This plate holds one side of a tilting camera at the nose of a quadcopter, upright between two decks. Datum: the camera's pivot, x forward, z up, in mm.

The lower deck's top face is at z = -18.2. It is 3 thick and has a slot 7.2 x 2.1 with round ends, centred at x = -1.8. The upper deck's underside is at z = 14.8. It is 2 thick, its front edge is at x = -0.1, and a blind pocket 7 x 2.1 and 1 deep is centred at x = -9.3. Screws nearby pull the decks down onto posts 33.0 long.

The camera has an M2 thread at the pivot and another 6 mm above it when level. It must tilt up by at least 50 degrees and stay where it is set. There should be no extra hardware to hold the plate. 6,000 a year.

No extra hardware means the decks must clamp the plate. It is 33.1 mm tall between its bearing edges, 0.1 mm more than the posts, so the deck screws nip it.

It is routed from 2 mm phenolic laminate. A tab 6 mm long and 2.8 mm deep enters the lower slot, where its corners wedge in the round ends. Above, a 0.8 mm tongue sits in the 1 mm pocket and stops the head moving sideways. A step in front of the upper deck's edge has 0.1 mm of play. Small reliefs at the step and beside the tab let the edges seat fully, since a round cutter can't leave a sharp inside corner.

The pivot hole is 2.2 mm. A slot of 6 mm radius lets the second screw travel 62 degrees, from above the pivot to behind it, and clamps the angle. The nose reaches about 15.5 mm ahead and guards the camera's side.

CAD program (build123d, mm):

```python
"""Camera plate, drawn lying flat: the origin is the pivot, x points forward, y is the brief's z, and the thickness runs along z."""

from build123d import *

TOP_T = 2
CAMERA_T = 2
ARM_T = 4
CORNER_R = 1.1  # inside corners, for a 2 mm router bit
M2_CLEAR = 2.2
STANDOFF_L = ARM_T + 29  # the posts between the decks
HORN_X = 73.7
PIVOT_X, PIVOT_H = 73.8, STANDOFF_L - 14.8
CAMERA_NIP = 0.1  # taller than the standoffs by this, so the front screws clamp the plates between the decks
CAMERA_FOOT, CAMERA_HEAD = -PIVOT_H - CAMERA_NIP / 2, STANDOFF_L - PIVOT_H + CAMERA_NIP / 2
STEP_PLAY = 0.1
TILT_SLOT_R, TILT_SLOT_FROM, TILT_SLOT_ARC = 6, 90, 62
SHORT_SLOT_AT, SHORT_SLOT_L, SHORT_SLOT_ANGLE = (2.7, 3.3), 4.8, 36
CAMERA_NOSE = [(4.7, CAMERA_FOOT, 0.2), (6.5, -3.5, CORNER_R), (15.9, 1.6, 2.5), (14.2, 10, 14), (7, 15.9, 14)]
CAMERA_BACK_TOP, CAMERA_BACK_FOOT = -15.8, -8.3  # ends of the slanted back edge
TAB_X, TAB_L, TAB_DEPTH = 72, 6, 2.8  # lower tab, in the main plate
TONGUE_X, TONGUE_L, TONGUE_H = 64.5, 4.4, 0.8  # upper tab, which holds the plate's head sideways
RELIEF_W, RELIEF_DEPTH = 2.3, 1.4  # cutter reliefs at the step and beside the tab


def profile(corners):
    """The face within rounded corners."""
    with BuildSketch(mode=Mode.PRIVATE) as sketch:
        with BuildLine():
            FilletPolyline([c[:2] for c in corners], radius=[c[2] if len(c) > 2 else CORNER_R for c in corners], close=True)
        make_face()
    return sketch.sketch


foot, head = CAMERA_FOOT, CAMERA_HEAD
step = HORN_X + STEP_PLAY - PIVOT_X
back, front = TAB_X - PIVOT_X - TAB_L / 2, TAB_X - PIVOT_X + TAB_L / 2
heel, toe = TONGUE_X - PIVOT_X - TONGUE_L / 2, TONGUE_X - PIVOT_X + TONGUE_L / 2
tongue = [(toe, head), (toe - TONGUE_H, head + TONGUE_H, 0.5), (heel + TONGUE_H, head + TONGUE_H, 0.5), (heel, head)]
under_top_plate = [(step, head + TOP_T, 0.2), (step, head - RELIEF_DEPTH), (step - RELIEF_W, head - RELIEF_DEPTH),
                   (step - RELIEF_W, head, 0.2), *tongue, (CAMERA_BACK_TOP, head, 0.5)]
tab = [(CAMERA_BACK_FOOT, foot, 0.2), (back - RELIEF_W, foot, 0.2), (back - RELIEF_W, foot + RELIEF_DEPTH),
       (back, foot + RELIEF_DEPTH), (back, foot - TAB_DEPTH, 0.6), (front, foot - TAB_DEPTH, 0.6),
       (front, foot + RELIEF_DEPTH), (front + RELIEF_W, foot + RELIEF_DEPTH), (front + RELIEF_W, foot, 0.2)]
with BuildPart() as plate:
    with BuildSketch():
        add(profile(CAMERA_NOSE + under_top_plate + tab))
    extrude(amount=CAMERA_T)
    with BuildSketch():
        with BuildLine(mode=Mode.PRIVATE):
            tilt = CenterArc((0, 0), TILT_SLOT_R, TILT_SLOT_FROM, TILT_SLOT_ARC)
        SlotArc(tilt, M2_CLEAR)
        with Locations(SHORT_SLOT_AT):
            SlotOverall(SHORT_SLOT_L, M2_CLEAR, rotation=SHORT_SLOT_ANGLE)
    extrude(amount=CAMERA_T, mode=Mode.SUBTRACT)
    Hole(M2_CLEAR / 2)

result = plate.part
```
